Rover wheels and beams sit on cross-shaped axles, and something must keep them in place along the axle. This small stop does so all over the machine, 27 times in each, or 270,000 a year.
- Axle: 4.8 mm over its ribs, which are 1.8 mm thick. The stop is pushed on by hand from either end, stays by friction and turns with the axle.
- Tightest place: between a track wheel and a rail, whose faces are 4.2 mm apart. The wheel must still turn freely.
- Side thrust when the rover turns on the spot: up to 7 N, passed from the wheel to the rail.
- In one place a rubber band 0.9 mm wide runs round two of these stops, on axles 16 mm apart, and must not slip off.
- Damp yards, no lubricant.

The 4.2 mm gap sets the length: 3.9 mm leaves 0.3 mm of play for the wheel. The thrust passes straight through the ring, so the friction on the axle only has to hold position.

ABS suits a press fit that pupils make and undo. The cross hole is 0.08 mm tighter than the axle over its ribs. The tight land is 2.3 mm long, and a 0.8 mm lead-in at each mouth lets the ring go on either way round.

It is 7.4 mm across, which leaves 1.3 mm of wall outside the ribs. A groove between two 1.1 mm rims goes down to 6.8 mm, with a flat floor 0.9 mm wide, where the band lies. Under that floor the wall outside the ribs is thinnest, at 1.0 mm. The groove means that the mould opens across the axis, while the hole is cored along it.

CAD program (CadQuery, mm):

```python
"""Half bush."""

import math
import cadquery as cq

M = 8  # hole pitch
BEAM_W = 7.4
AXLE_D, AXLE_RIB, AXLE_GRIP = 4.8, 1.8, 0.08  # a cross hole is this much tighter than the axle


def turned(profile):
    """A body of revolution from its (radius, height) profile."""
    return cq.Workplane("XZ").polyline(profile).close().revolve(360, (0, 0, 0), (0, 1, 0))


def cross(workplane, span, rib):
    r, h = span / 2, rib / 2
    x = math.sqrt(r**2 - h**2)
    return (
        workplane.moveTo(x, -h)
        .threePointArc((r, 0), (x, h))
        .lineTo(h, h)
        .lineTo(h, x)
        .threePointArc((0, r), (-h, x))
        .lineTo(-h, h)
        .lineTo(-x, h)
        .threePointArc((-r, 0), (-x, -h))
        .lineTo(-h, -h)
        .lineTo(-h, -x)
        .threePointArc((0, -r), (h, -x))
        .lineTo(h, -h)
        .close()
    )


def cross_hole(length):
    """Cutter for a cross hole that grips an axle's ribs, with a lead-in at both mouths."""
    end, land, flare = length / 2, min(2.8, length / 2 - 0.8), 0.14
    depth, inset = end + 0.1 - land, 0.8 * flare
    span, rib = AXLE_D + 2 * flare, AXLE_RIB + 2 * flare

    cutter = cross(cq.Workplane("XY"), AXLE_D - AXLE_GRIP, AXLE_RIB + 0.02).extrude(land, both=True)
    # the upper mouth keeps sharp inner corners, the lower one rounds them towards the land
    upper = cross(cq.Workplane("XY", origin=(0, 0, end + 0.1)), span, rib)
    upper = cross(upper.workplane(offset=-depth), span - 2 * inset, rib - 2 * inset).loft(ruled=True)
    lower = cross(cq.Workplane("XY", origin=(0, 0, -end - 0.1)), span, rib).extrude(
        depth, taper=math.degrees(math.atan(inset / depth))
    )
    return cutter.union(upper).union(lower)


def bush(length):
    end, r, neck, rim = length / 2 - 0.05, BEAM_W / 2, 3.4, 1.1
    body = turned([
        (0, -end), (r, -end), (r, rim - end), (neck, rim - end + 0.4),
        (neck, end - rim - 0.4), (r, end - rim), (r, end), (0, end),
    ])
    return body.cut(cross_hole(2 * end))


result = bush(M / 2)
```
